Under a compass capsule a clear disc carries the orienting arrow, which the user shifts by the local declination. It is geared, and must stay where it is set.

Heights count from the carrier ring's flange face, on the dial axis, in mm.

- Carrier ring: bore Ø43.5 below z = 0; bore Ø46.7 from z = 0 to 2. An O-ring, 44 × 1.5, soft and greased, goes between ring and disc there. It is slid on from below, and must centre, brake and seal.
- Capsule: Ø40.5, bottom at z = 0.5, bulging 0.2 when hot; flange underside at z = 7. Its floor bears the declination scale, whose ticks run inward from radius 19.2; the arrow's tail reads it.
- Pinion: 8 teeth, module 0.3, 20°, shift +0.55, running 23.7 from the axis, z = 4.1 to 6.8.
- Needle 2.2 wide, to be framed by the arrow.
- Map at z = −1.7.

One pinion turn moves the disc about 19°. Allow 25 N on one tooth at break-out. 50,000 a year.

Teeth of module 0.3 under 25 N would chip in a brittle clear plastic, so this is polycarbonate, injection moulded through a central gate that keeps the gear round.

The centre distance asks for 2 × 23.7 / 0.3 = 158 teeth in all, so the disc has 150, shifted −0.55 to match the pinion. One turn gives 19.2°. The roots are fully rounded.

The shape is a dish round the capsule, with a 1 mm floor that stays 0.5 below it. A shoulder rests on the carrier's flange. Above it a 44.1 mm seat leaves 1.3 for the 1.5 mm O-ring, a squeeze of 13%. A square edge there would cut the ring going on, so the seat starts with a 15° lead-in at 43.8, inside the O-ring's bore. A wider band closes the gland above.

The arrow is engraved on the map side. Its two long lines leave 2.8 mm between them, 0.3 either side of the needle.

The model, in FreeCAD:

```python
"""Declination disc. A clear dish under the capsule: a shoulder that lies on the ring and carries the O-ring, a band that shuts the gland, teeth.

It is drawn up from its underside, which lies 1 below the carrier ring's flange face.
Sizes that end in _Z count from the baseplate's underside, 1.2 below that face.
"""

import FreeCAD as App
import Part
from FreeCAD import Vector
from math import acos, cos, degrees, pi, radians, sin, tan

DRAFT = 1
LEAN = tan(radians(DRAFT))
PLAY = 0.3
TICK_W, TICK_DEPTH = 0.3, 0.25
FINE_DEPTH = 0.15  # groove's default; every line on this disc is cut TICK_DEPTH deep
RING_BORE = 43.5
RING_Z = 0.1
RING_T = 1.1
SCALE_R = 19.2
ARROW_ROOT, ARROW_TIP, ARROW_W, ARROW_BARB, ARROW_ANGLE, ARROW_LINE = 3.8, 20, 3.4, 6, 35, 0.6
MODULE = 0.3
DISC_TEETH = 150
PRESSURE_ANGLE = 20
SHIFT = 0.55
BACKLASH = 0.07
ROOT_ROUND = 0.13  # height of the full round between the disc's teeth
DISC_Z, DISC_T, GEAR_Z, GEAR_FACE = 0.2, 1, 5.3, 2.7
PINION_ANGLE = -45
SEAL_SEAT_D, GLAND_D, GLAND_L = 44.1, 46.7, 2  # squeezed 13%, filled to 67%
SEAL_LEAD_L, SEAL_LEAD_ANGLE = 0.5, 15  # the seat's lead-in (ISO 3601-2) starts inside the O-ring's bore
SEAL_LEAD_ROUNDS = (0.05, 0.5)  # at the shoulder and at the seat
GLAND_Z = RING_Z + RING_T

ORIGIN, AXIS = Vector(0, 0, 0), Vector(0, 0, 1)


def section(*corners):
    """A polygon in the XZ plane; a corner is (x, z) or (x, z, radius)."""
    points = [Vector(corner[0], 0, corner[1]) for corner in corners]
    edges, last = [], points[0]
    for i in range(1, len(corners)):
        point = points[i]
        if len(corners[i]) == 2:
            edges.append(Part.LineSegment(last, point).toShape())
            last = point
            continue
        radius = corners[i][2]
        back = (points[i - 1] - point).normalize()
        ahead = (points[(i + 1) % len(points)] - point).normalize()
        half = back.getAngle(ahead) / 2
        start = point + back * (radius / tan(half))
        end = point + ahead * (radius / tan(half))
        middle = point + (back + ahead).normalize() * (radius / sin(half) - radius)
        edges.append(Part.LineSegment(last, start).toShape())
        edges.append(Part.Arc(start, middle, end).toShape())
        last = end
    edges.append(Part.LineSegment(last, points[0]).toShape())
    return Part.Face(Part.Wire(edges))


def groove(length, width=TICK_W, depth=FINE_DEPTH):
    """A V line along +X, engraved in a face that looks down."""
    left = Vector(0, -0.6 * width, -0.2 * depth)
    right = Vector(0, 0.6 * width, -0.2 * depth)
    profile = Part.makePolygon([left, right, Vector(0, 0, depth), left])
    return Part.Face(profile).extrude(Vector(length, 0, 0))


def polar(radius, angle):
    return Vector(radius * cos(radians(angle)), radius * sin(radians(angle)), 0)


def gear(teeth, height, shift, backlash=0, topping=0):
    """Involute spur gear with a tooth on +X; topping shortens tips that would run to a point."""
    pitch, pressure = MODULE * teeth / 2, radians(PRESSURE_ANGLE)
    base, root, tip = pitch * cos(pressure), pitch + MODULE * (shift - 1.25), pitch + MODULE * (shift + 1) - topping
    thickness = MODULE * (pi / 2 + 2 * shift * tan(pressure)) - backlash
    half = thickness / (2 * pitch) + tan(pressure) - pressure
    foot = max(root + ROOT_ROUND, base)
    rolls = {r: acos(min(base / r, 1)) for r in (foot, (foot + tip) / 2, tip)}
    flank = [(r, degrees(half - tan(a) + a)) for r, a in rolls.items()]
    edges = []
    for i in range(teeth):
        turn = 360 * i / teeth
        rising, falling = ([polar(r, turn + side * angle) for r, angle in flank] for side in (-1, 1))
        following = polar(foot, turn + 360 / teeth - flank[0][1])
        edges += [
            Part.Arc(rising[0], rising[1], rising[2]).toShape(),
            Part.Arc(rising[2], polar(tip, turn), falling[2]).toShape(),
            Part.Arc(falling[2], falling[1], falling[0]).toShape(),
            Part.Arc(falling[0], polar(root, turn + 180 / teeth), following).toShape(),
        ]
    return Part.Face(Part.Wire(edges)).extrude(Vector(0, 0, height))


boss, seat, band = (RING_BORE - PLAY) / 2, SEAL_SEAT_D / 2, GLAND_D / 2 - PLAY
shoulder, gland, foot, top = (z - DISC_Z for z in (GLAND_Z, GLAND_Z + GLAND_L, GEAR_Z - PLAY, GEAR_Z + GEAR_FACE))
nose = seat - SEAL_LEAD_L * tan(radians(SEAL_LEAD_ANGLE))
neck = ARROW_TIP - ARROW_W / 2 / tan(radians(ARROW_ANGLE))

body = section((0, 0), (boss, 0), (boss + shoulder * LEAN, shoulder),
               (nose, shoulder, SEAL_LEAD_ROUNDS[0]), (seat, shoulder + SEAL_LEAD_L, SEAL_LEAD_ROUNDS[1]), (seat, gland),
               (band - (foot - gland) * LEAN, gland), (band, foot), (0, foot))
disc = body.revolve(ORIGIN, AXIS, 360)
disc = disc.fuse(
    gear(DISC_TEETH, top - foot, -SHIFT, BACKLASH)
    .rotated(ORIGIN, AXIS, PINION_ANGLE)
    .translated(Vector(0, 0, foot))
)
dish = section((0, DISC_T), (boss - DISC_T, DISC_T, 0.4), (boss - DISC_T + top * LEAN, top), (0, top))
disc = disc.cut(dish.revolve(ORIGIN, AXIS, 360))

# Orienting arrow; the line in its tail reads the declination
lines = [groove(ARROW_W, depth=TICK_DEPTH).translated(Vector(-SCALE_R, 0, 0))]
for side in (1, -1):
    lines += [
        groove(neck - ARROW_ROOT, ARROW_LINE, TICK_DEPTH).translated(Vector(ARROW_ROOT, side * ARROW_W / 2, 0)),
        groove(SCALE_R - ARROW_ROOT, ARROW_LINE, TICK_DEPTH).translated(Vector(-SCALE_R, side * ARROW_W / 2, 0)),
        groove(ARROW_BARB, ARROW_LINE, TICK_DEPTH)
        .rotated(ORIGIN, AXIS, 180 + side * ARROW_ANGLE)
        .translated(Vector(ARROW_TIP, 0, 0)),
    ]
for line in lines:
    disc = disc.cut(line)

result = disc
Part.show(result)
```
